The cover closes the belly of a 107 g school drone; 30,000 a year. In mm from the floor under the rotors' centre, nose toward −y and left toward −x, it meets the frame at z 20, 44.6 wide, y −37.3 to 41.5 (26 wide to −45.5), on four 3.1 spigots at (±19, ±22.5) bored for 1.4 screws, completes the bearings of a camera's 4.4 trunnions (y −41, z 20), stops it in a left-side recess 1.1 deep, clears a 14 pinion at y −26.7, z 22.2, with its 6.2 thick servo, which hangs to z 9.4, and guides, stops and latches a 32.6 wide battery (underside z 15, nose y −19, latch y 37.15). It carries a sensor board at z 12 by screws at (7.4, 1.2) and (−6.4, 18.5), with lens, ranger and button at y 2, 9.4 and 17.5, and six 4.4 x 3.6 windows (flanks y 0.5 and 6.3, z 12; tail x ±10.8, z 11.6), and admits air.

The trunnion bearings are split between this cover and the frame, so the front spigots locate it. The right one sits in a 3.2 mm round seat and the left one in a slot 3.2 x 3.6 mm that points toward it. The rear seats are 3.6 mm and float, so mould shrinkage can't force the joint.

The cover is moulded in PC-ABS, which is tough in a drop, with 1 mm walls. It draws downward, and slides in both flanks and the tail form the window seats.

Rails with their tops at z = 14.9 carry the battery with 0.1 mm to spare. Two posts stop its nose, and a sill at y = 37.3 holds the latch with 0.15 mm of play. A peg beside the left bearing enters the camera's recess. Scallops in the flanks let the driver reach the four screws. Fourteen slots, 1.3 mm wide, let air through the floor.

The wall behind the camera is 0.9 mm thick and clears the servo's case by 0.22 mm at z = 12. At 1.1 mm it would lean to within 0.02 mm of the case, and the front seats let the cover shift by 0.05 mm, so the two could touch.

CAD program (CadQuery, mm):

```python
"""Belly cover."""

import math
import cadquery as cq

CORNERS = [(1, -1), (1, 1), (-1, 1), (-1, -1)]  # rotors 1 to 4; 1 and 3 turn clockwise
SIDES = (1, -1)
DRAFT, SHUT_OFF = 0.8, 3  # degrees: of walls, and of the edges of openings where a mould's halves shut on each other
ROOT_R = 0.5  # inside corners between walls
WALL = 1.0
PLAY = 0.05  # a side in the close spigot seats; over the whole width at the inner end of the windows' seats
PILOT_D = 1.1
CLEAR_D = 1.6
HEAD_ROOM_D = 3
BOSS_D = 3.4
SEAT_T = 1.2
BELLY_Z = 7.5
SPLIT_Z = 20
DECK_Z = 26.5
BODY_FULLNESS = (4, 6)
CHEEK_FULLNESS = (3.5, 3.5)
WAIST = (SPLIT_Z, 22.3, -37.3, 41.5)
BELLY_ROWS = [WAIST, (16.5, 22, -36.9, 41.2), (13, 21.2, -35.6, 40.2), (10, 19.6, -33.3, 38), (BELLY_Z, 16.5, -29.5, 34)]
CHEEK_WAIST = (SPLIT_Z, 13, -45.5, -24)
LOWER_CHEEK_ROWS = [CHEEK_WAIST, (17.5, 12.7, -44.7, -24.5), (15, 12, -42, -25), (12.8, 10.8, -37, -25.5)]
CHEEK_ROOM_Z = (15.5, 23.6)
BELLY_SCREWS = [(sx * 19, sy * 22.5) for sx, sy in CORNERS]
SPIGOT_D, SPIGOT_H, SPIGOT_FLOAT, FAR_CLEAR_D = 3.1, 0.8, 0.25, 1.8  # the front pair locates the belly cover, the rear pair floats
TILT_Y = -41
POD_W = 16
NOTCH_X, NOTCH_Y, NOTCH_WALL = POD_W / 2 + 0.4, TILT_Y + 10, 1.2
TRUNNION_D = 4.4
TRUNNION_PLAY = 0.1
STOP_DEPTH = 1.1
STOP_PEG = (4, 6.8, 2.2)
MODULE = 0.5
SECTOR_TEETH = 32
PINION_TEETH = 26
GEAR_X = 5.8
GEAR_W = 2
GEAR_CENTRES = MODULE * (SECTOR_TEETH + PINION_TEETH) / 2
SERVO_Z = 22.2
MESH_ANGLE = math.degrees(math.asin((SERVO_Z - SPLIT_Z) / GEAR_CENTRES))
SERVO_Y = TILT_Y + GEAR_CENTRES * math.cos(math.radians(MESH_ANGLE))
PINION_ROOM_X, PINION_ROOM_R = (GEAR_X - 0.6, GEAR_X + GEAR_W + 0.4), MODULE * (PINION_TEETH + 2) / 2 + 0.3
EYE_W = 4.4
EYE_H = 3.6
EYE_L = 3.2
FLANK_EYE_X, FLANK_EYE_YS, FLANK_EYE_Z = 20.9, (0.5, 6.3), 12
TAIL_EYE_X, TAIL_EYE_Y, TAIL_EYE_Z = 10.8, 39.2, 11.6
LEAD_SLOT = (EYE_W, 2.1)
PACK_W = 32.6
PACK_Y = (-19, 41.6)
PACK_H = 11.3
PACK_PLAY = 0.2
PACK_TOP = DECK_Z - PACK_PLAY
PACK_Z = PACK_TOP - PACK_H
BAY_X = PACK_W / 2 + PACK_PLAY
BAY_FLOOR = PACK_Z - 0.1
RAIL_X = 14.5
RAIL_ENDS = (-8, 20.1)
LEAD_IN = 0.8
MOUTH_Y = 39.9
LATCH_W = 12
LATCH_Z = 11.7
SILL_Y = 37.3
SILL_Z = LATCH_Z - 0.1
BOARD_T = 0.8
BOARD_SCREW_L = 4
SENSOR_Z = 12
SENSOR_SCREWS = [(7.4, 1.2), (-6.4, 18.5)]
FLOW_Y = 2
FLOW_LENS_D = 4.4
RANGER_Y = 9.4
RANGER_WINDOW = (6, 3.6)
BUTTON_Y = 17.5
BUTTON_D = 5
VENT_COUNT, VENT_PITCH, VENT_W, VENT_ROWS = 7, 3, 1.3, [(-13, 10), (27.5, 5)]  # rows: y, length


def lean(height, draft=DRAFT):
    return abs(height) * math.tan(math.radians(draft))


def plan(z, half, front, rear, fullness):
    """A closed plan outline at height z, between an ellipse and a rectangle."""
    middle, quarters = (0 if rear > 0 else (front + rear) / 2), []
    for sx, sy in CORNERS:
        n, a, b = fullness[sy > 0], sx * half, (rear if sy > 0 else front) - middle
        turns = [(math.cos(k * math.pi / 16), math.sin(k * math.pi / 16)) for k in range(9)]
        points = []
        for c, s in turns:
            r = (c**n + s**n) ** (1 / n)
            points.append(cq.Vector(a * c / r, middle + b * s / r, z))
        ways = [cq.Vector(0, b * math.pi / 16, 0), cq.Vector(-a * math.pi / 16, 0, 0)]
        quarters.append(cq.Edge.makeSpline(points, tangents=ways, parameters=[float(k) for k in range(9)], scale=False))
    return cq.Wire.assembleEdges(quarters)


def hull(rows, fullness, wall=0.0, end=None):
    """A smooth body through plan rows; with a wall, the room inside it, which stops at height end."""
    inner = []
    for k, row in enumerate(rows):
        a, b = rows[max(k - 1, 0)], rows[min(k + 1, len(rows) - 1)]
        inner.append([row[0], *(row[i] - way * wall * min(math.hypot(1, (b[i] - a[i]) / (b[0] - a[0])), 2) for i, way in ((1, 1), (2, -1), (3, 1)))])
    if end:
        k = next(k for k, row in enumerate(inner) if abs(row[0] - rows[0][0]) >= abs(end - rows[0][0]))
        a, b = inner[k - 1 : k + 1]
        inner[k:] = [[u + (v - u) * (end - a[0]) / (b[0] - a[0]) for u, v in zip(a, b)]]
    return cq.Workplane(obj=cq.Solid.makeLoft([plan(*row, fullness) for row in inner]))


def block(x0, x1, y0, y1, z0, z1, r=0.0, draft=DRAFT):
    """A rib, pad or pocket that narrows from z0 toward z1."""
    sections = []
    for inset in (0, lean(z1 - z0, draft)):
        section = cq.Sketch().rect(abs(x1 - x0) - 2 * inset, abs(y1 - y0) - 2 * inset)
        sections.append(section.vertices().fillet(r - inset) if r else section)
    return (
        cq.Workplane("XY", origin=((x0 + x1) / 2, (y0 + y1) / 2, z0))
        .placeSketch(sections[0], sections[1].moved(cq.Location(cq.Vector(0, 0, z1 - z0))))
        .loft(ruled=True)
    )


def carve(body, tools):
    """The body less all the tools."""
    return body.newObject([body.val().cut(*(tool.val() for tool in tools)).clean()])


def roots(body, feature):
    """The edges where a feature cut from the body meets what was there, less those that lie in the split."""
    solid, outline = feature.val(), cq.Compound.makeCompound(feature.edges().vals())

    def is_root(edge):
        middle = edge.positionAt(0.5)
        if abs(middle.z - SPLIT_Z) <= 0.01:
            return False
        point = cq.Vertex.makeVertex(*middle.toTuple())
        return point.distance(solid) < 0.002 < point.distance(outline)

    return body.edges().filter(is_root)


def post(x, y, d, z0, z1, draft=DRAFT):
    """A boss or cored hole that narrows from z0 toward z1."""
    at, way, height = cq.Vector(x, y, z0), cq.Vector(0, 0, math.copysign(1, z1 - z0)), abs(z1 - z0)
    if draft:
        return cq.Workplane(obj=cq.Solid.makeCone(d / 2, d / 2 - lean(height, draft), height, at, way))
    return cq.Workplane(obj=cq.Solid.makeCylinder(d / 2, height, at, way))


def prism(plane, points, start, end):
    """A polygon on a plane, drawn out from start to end along the plane's normal."""
    return cq.Workplane(plane).workplane(offset=start).polyline(points).close().extrude(end - start)


def pilot(x, y, z, way, depth):
    """The cored hole for a thread-forming screw, with its lead-in, from z upward (way 1) or downward (-1)."""
    r = PILOT_D / 2 + lean(depth / 2, 0.6)
    points = [(0, -way), (r + 0.2, -way), (r + 0.2, 0), (r, way * 0.2), (r - lean(depth, 0.6), way * depth), (0, way * depth)]
    return cq.Workplane("XZ").polyline(points).close().revolve(360, (0, 0, 0), (0, 1, 0)).translate((x, y, z))


FLANK_EYES = [cq.Plane(origin=(s * FLANK_EYE_X, y, FLANK_EYE_Z), xDir=(0, 1, 0), normal=(s, 0, 0)) for s in SIDES for y in FLANK_EYE_YS]
TAIL_EYES = [cq.Plane(origin=(s * TAIL_EYE_X, TAIL_EYE_Y, TAIL_EYE_Z), xDir=(1, 0, 0), normal=(0, 1, 0)) for s in SIDES]


def eye_seat(plane, out=2):
    """The stepped hole for an infrared window and its diode's plug."""
    more = PLAY + 2 * lean(EYE_L + out, 0.6)
    lead = cq.Workplane(plane).workplane(offset=-EYE_L).slot2D(*LEAD_SLOT).extrude(-1.5)
    return (
        cq.Workplane(plane)
        .workplane(offset=-EYE_L)
        .slot2D(EYE_W + PLAY, EYE_H + PLAY)
        .workplane(offset=EYE_L + out)
        .slot2D(EYE_W + more, EYE_H + more)
        .loft(ruled=True)
        .union(lead)
    )


def camera_notch():
    """The outside of the walls around the opening for the camera."""
    grown = lean(BELLY_Z - SPLIT_Z)
    half = NOTCH_X + NOTCH_WALL + grown
    return block(-half, half, -56, NOTCH_Y + WALL - 0.1 + grown, BELLY_Z, SPLIT_Z)  # the rear wall is thinner, to clear the servo's case


def tilt_bearing():
    half = NOTCH_X + NOTCH_WALL + 0.3
    return cq.Workplane("YZ", origin=(-half, TILT_Y, SPLIT_Z)).circle(TRUNNION_D / 2 + TRUNNION_PLAY).extrude(2 * half)


def pinion_gap(z):
    return block(PINION_ROOM_X[0] - 0.1, PINION_ROOM_X[1] + 0.1, NOTCH_Y - lean(SPLIT_Z - z, SHUT_OFF), SERVO_Y + PINION_ROOM_R - 0.7, SPLIT_Z, z, draft=SHUT_OFF)


def bay_mouth(z):
    """The pack's way through the tail, from the split up or down to z, with its lead-in."""
    flare = z + math.copysign(2 * LEAD_IN, z - SPLIT_Z)
    side = [(30, SPLIT_Z), (50, SPLIT_Z), (50, flare), (MOUTH_Y + 2 * LEAD_IN, flare), (MOUTH_Y, z), (30, z)]
    half = BAY_X + lean(DECK_Z - SPLIT_Z, SHUT_OFF)
    return prism("YZ", side, -half - 1, half + 1).intersect(block(-half, half, 29, 49, SPLIT_Z, flare, draft=SHUT_OFF))


BELLY_SEAT_Z = SPLIT_Z - SPIGOT_H - SEAT_T


def screw_recess(x, y, wall=0.0):
    """The scallop in the belly's flank that takes a screw's head and the driver; with a wall, its outside."""
    r = HEAD_ROOM_D / 2 + wall + lean(BELLY_SEAT_Z - BELLY_Z + 1)
    return block(x - math.copysign(r, x), x * 1.6, y - r, y + r, BELLY_Z - 1, SPLIT_Z if wall else BELLY_SEAT_Z, r - 0.05)


def spigot_seat(x, y):
    """Beside the tilt bearings, a close round seat on the right and a slot toward it on the left; wide seats at the rear."""
    close, wide = SPIGOT_D + 2 * PLAY, SPIGOT_D + 2 * SPIGOT_FLOAT
    if x > 0 or y > 0:
        return post(x, y, wide if y > 0 else close, SPLIT_Z, SPLIT_Z - SPIGOT_H, 3)
    less = 2 * lean(SPIGOT_H, 3)
    return (
        cq.Workplane("XY", origin=(x, y, SPLIT_Z))
        .slot2D(wide, close)
        .workplane(offset=-SPIGOT_H)
        .slot2D(wide - less, close - less)
        .loft(ruled=True)
    )


def belly_openings():
    """Through the floor: flow camera, ranger, button and vents."""
    z0, z1 = BELLY_Z - 0.5, BELLY_Z + WALL + 0.01
    out = [post(0, FLOW_Y, FLOW_LENS_D + 1.4, z0, z1, 12), post(0, BUTTON_Y, BUTTON_D + 0.4, z0, z1, 0)]
    out.append(block(-RANGER_WINDOW[0] / 2, RANGER_WINDOW[0] / 2, RANGER_Y - RANGER_WINDOW[1] / 2, RANGER_Y + RANGER_WINDOW[1] / 2, z0, z1, 1, 0))
    for y, length in VENT_ROWS:
        middles = [(k - (VENT_COUNT - 1) / 2) * VENT_PITCH for k in range(VENT_COUNT)]
        out += [block(x - VENT_W / 2, x + VENT_W / 2, y - length / 2, y + length / 2, z0, z1, VENT_W / 2 - 0.05, 0) for x in middles]
    return out


def belly_room():
    floor = BELLY_Z + WALL
    rail = lambda s, y0, y1: block(s * (RAIL_X - 0.55), s * (RAIL_X + 0.55), y0, y1, BELLY_Z, BAY_FLOOR, draft=0.6)  # the battery slides on these
    ramp = prism("YZ", [(RAIL_ENDS[0] + 1, BAY_FLOOR - 1.6), (RAIL_ENDS[0] + 1, BAY_FLOOR), (RAIL_ENDS[0] - 3, BAY_FLOOR)], -BAY_X, BAY_X)
    room = hull(BELLY_ROWS, BODY_FULLNESS, WALL, floor)
    blended = [camera_notch(), *(screw_recess(x, y, 0.9) for x, y in BELLY_SCREWS)]
    blended += [post(x, y, BOSS_D, floor - 0.1, SENSOR_Z) for x, y in SENSOR_SCREWS]
    blended += [block(s * (FLANK_EYE_X - EYE_L - 1), s * 24, FLANK_EYE_YS[0] - 3.3, FLANK_EYE_YS[1] + 3.3, BELLY_Z, FLANK_EYE_Z + 2.8, draft=0.6) for s in SIDES]
    blended += [rail(s, RAIL_ENDS[1], 43) for s in SIDES]
    for feature in blended:
        room = roots(room.cut(feature), feature).fillet(ROOT_R)
    room = room.union(hull(LOWER_CHEEK_ROWS, CHEEK_FULLNESS, WALL, CHEEK_ROOM_Z[0]).cut(camera_notch()))
    standing = [block(-TAIL_EYE_X, TAIL_EYE_X, SILL_Y, 45, BELLY_Z, SILL_Z, draft=0)]  # the sill that the pack's latch drops behind
    for s in SIDES:
        standing.append(rail(s, PACK_Y[0] - 1.2, RAIL_ENDS[0]).cut(ramp))
        standing.append(block(s * (RAIL_X - 2), s * 18, PACK_Y[0] - 1.25, PACK_Y[0] + 0.05, BELLY_Z, SPLIT_Z - 2, draft=0.6))  # the battery's stop
        standing.append(block(s * (BAY_X - 0.3), s * 19, BELLY_SCREWS[0][1], PACK_Y[0] - 0.5, BELLY_Z, SPLIT_Z - 2, draft=0.6))  # ties it to the screw's boss
        standing.append(block(s * (TAIL_EYE_X - 3.3), s * RAIL_X, TAIL_EYE_Y - EYE_L - 1, 45, BELLY_Z, TAIL_EYE_Z + 2.8, draft=0.6))
    return carve(room, standing)


def belly_notches():
    """What the core cuts into the rim."""
    latch_way = block(-LATCH_W / 2 - 0.7, LATCH_W / 2 + 0.7, 34, 48, PACK_Z, SILL_Z, draft=SHUT_OFF)
    return [pinion_gap(SERVO_Z - 7), bay_mouth(BAY_FLOOR), latch_way]


def make_belly_cover():
    cover = hull(BELLY_ROWS, BODY_FULLNESS).union(hull(LOWER_CHEEK_ROWS, CHEEK_FULLNESS)).cut(belly_room())
    cover = carve(cover, [belly_camera_notch(), tilt_bearing(), *belly_notches()])
    cover = cover.union(block(-NOTCH_X - 0.5, STOP_DEPTH - 0.35 - POD_W / 2, TILT_Y + STOP_PEG[0], TILT_Y + STOP_PEG[1], SPLIT_Z, SPLIT_Z - STOP_PEG[2]))  # the camera's upward stop
    cover = carve(cover, [eye_seat(plane) for plane in FLANK_EYES + TAIL_EYES])
    cover = carve(cover, [screw_recess(x, y) for x, y in BELLY_SCREWS])
    cover = carve(cover, belly_openings())
    cover = carve(cover, [spigot_seat(x, y) for x, y in BELLY_SCREWS])
    cover = carve(cover, [post(x, y, CLEAR_D if x > 0 > y else FAR_CLEAR_D, BELLY_SEAT_Z - 1, SPLIT_Z, 0) for x, y in BELLY_SCREWS])
    return carve(cover, [pilot(x, y, SENSOR_Z, -1, BOARD_SCREW_L - BOARD_T + 0.5) for x, y in SENSOR_SCREWS])


def belly_camera_notch():
    grown = lean(SPLIT_Z - BELLY_Z + 1, 0.6)
    return block(-NOTCH_X - grown, NOTCH_X + grown, -56, NOTCH_Y + grown, BELLY_Z - 1, SPLIT_Z, draft=0.6)


result = make_belly_cover()
```
